This shaft carries the rotor of a robot joint's servo motor, and in one joint the arm's cables pass through its middle.
Datum: motor's mounting face; plus is the driving end, in mm.
1. Two ball bearings, bore 25, width 7: from -9 to -2 and from -69 to -62.
2. Magnet ring, bore 28.5, from -54 to -17, bonded.
3. Brake hub, bore 24.98, from -83.5 to -71.5, pressed on, and an encoder disc behind it, bore 25.04, from -91.5 to -85.5, bonded.
4. Driving end: a pulley or gear hub with a 25.04 bore slides on, up to +16. Hubs are driven by a flat 12 from the axis.
5. A slowly turning tube of 20 outside diameter runs through it with play all round.
6. Torque up to 2.7 N·m, up to 8,000 rpm.
7. 240 a year.

The tube inside and the bearings outside leave only a thin sleeve, so it is steel: C45, turned and drilled, with ground journals.

The bore is 22 mm, 1 mm clear of the tube all round. The journals are 25.01 mm, a light press for the bearings, and leave a wall of 1.5 mm. That is ample: 2.7 N·m on a section of 15,400 mm⁴ gives about 2 MPa, and about 3 where the driving flats thin the wall. Where the shaft carries a pulley, the belt bends it too. On a pitch diameter of 38.2 mm the torque takes a pull of 141 N; with the belt's tension we reckon 300 N, 16.5 mm ahead of the front bearing's middle. That adds about 8 MPa, still little for C45.

Between the bearings the shaft is 28.46 mm thick. This seats the magnet ring with room for adhesive, and its two ends are the shoulders that both bearings rest against.

A keyway would cut through the wall. Flats only 0.5 mm deep drive the hubs instead, one in front from +1 to +16 and one behind from -71 to the end at -92. They still leave 1 mm of metal.

CAD program (build123d, mm):

```python
"""Large rotor shaft."""

from dataclasses import dataclass
from build123d import *

FIT = 0.04
RING_FIT = 0.01
FLAT = 0.5
RING_SLIP, WAVE_HEIGHT = 0.01, 1  # play of a motor's rear bearing in its H7 seat, fitted height of the wave washer behind it


@dataclass(frozen=True)
class Motor:
    """A frameless servo kit in its housing. The flange's face is z = 0, the shaft points to +z."""
    flange: float
    flange_t: float
    circle: float
    screw: float
    body: float
    stator: float
    stator_bore: float
    stack: float
    bearing: tuple  # bore, outside, width
    lip: float
    seat: float  # of the magnet ring
    shaft_out: float
    shaft_bore: float
    brake: tuple  # diameter, length
    encoder: float
    rear_circle: float
    rear_screw: tuple
    spigot: float
    tail: float  # the winding's own lead, to the socket on the encoder
    cable: float  # the loom from there on
    plug: tuple
    press: float = 0  # interference of the brake's hub on the shaft
    collar: float = 0  # of the end shield, behind the housing
    shield_screw: tuple = ()  # three hold the end shield, through the housing's wall
    set_screw: tuple = ()  # of a pulley
    end_screw: tuple = ()  # of an input shaft
    wave: tuple = ()  # the wave washer's free height, and its newtons as fitted

    journal = property(lambda m: m.bearing[0] + RING_FIT)
    flat = property(lambda m: m.bearing[0] / 2 - FLAT)
    rear_seat = property(lambda m: m.bearing[1] + RING_SLIP)
    stator_z = property(lambda m: -m.lip - m.bearing[2] - 1.5)
    shield_z = property(lambda m: m.stator_z - m.stack - 1.5)
    washer_z = property(lambda m: m.shield_z - m.bearing[2] - WAVE_HEIGHT)
    housing_z = property(lambda m: m.brake_z + m.collar)
    brake_z = property(lambda m: m.shield_z - m.bearing[2] - 2)
    encoder_z = property(lambda m: m.brake_z - m.brake[1])
    end_z = property(lambda m: m.encoder_z - m.encoder)


LARGE = Motor(84, 6, 75, 4, 66, 60, 38, 50, (25, 37, 7), 2, 28.5, 16, 22, (58, 14), 8, 50, (3, 30), 38, 4, 5, (21, 9, 9), 0.03, 1.5, (3, 8), (4, 5), (5, 30), (1.8, 60))  # 1.27 N m
HERE = Location()
ADD, CUT = Mode.ADD, Mode.SUBTRACT


def block(x, y, z, mode=ADD, round_=0, along=Axis.Z):
    box = Solid.make_box(x[1] - x[0], y[1] - y[0], z[1] - z[0], Plane((x[0], y[0], z[0])))
    add(box.fillet(round_, box.edges().filter_by(along)) if round_ else box, mode=mode)


def outline(points, radius=0):
    with BuildSketch(mode=Mode.PRIVATE) as sketch:
        Polygon(*points, align=None)
        if radius:
            fillet(sketch.vertices(), radius)
    return sketch.sketch.face()


def turn(profile, at=HERE, mode=ADD):
    """A body of revolution about z through (diameter, z) points."""
    section = Plane.XZ * outline([(d / 2, z) for d, z in profile])
    revolve(at * section, Axis(at), mode=mode)


def driving_flat(m, z0, z1, play=0):
    block((-m.journal / 2 - 0.2, -m.flat - play), (-m.journal / 4, m.journal / 4), (z0, z1), CUT)


def rotor_flats(m):
    return (1, m.shaft_out), (m.end_z + 1, m.brake_z)


m = LARGE

journal, front, rear = m.journal, -m.lip - m.bearing[2], m.end_z + 1
with BuildPart() as shaft:
    turn([(m.shaft_bore, m.shaft_out), (journal - 1, m.shaft_out), (journal, m.shaft_out - 0.5), (journal, front), (m.seat - FIT, front), (m.seat - FIT, m.shield_z),
          (journal, m.shield_z), (journal, rear + 0.5), (journal - 1, rear), (m.shaft_bore, rear)])
    for span in rotor_flats(m):
        driving_flat(m, *span)

result = shaft.part
```
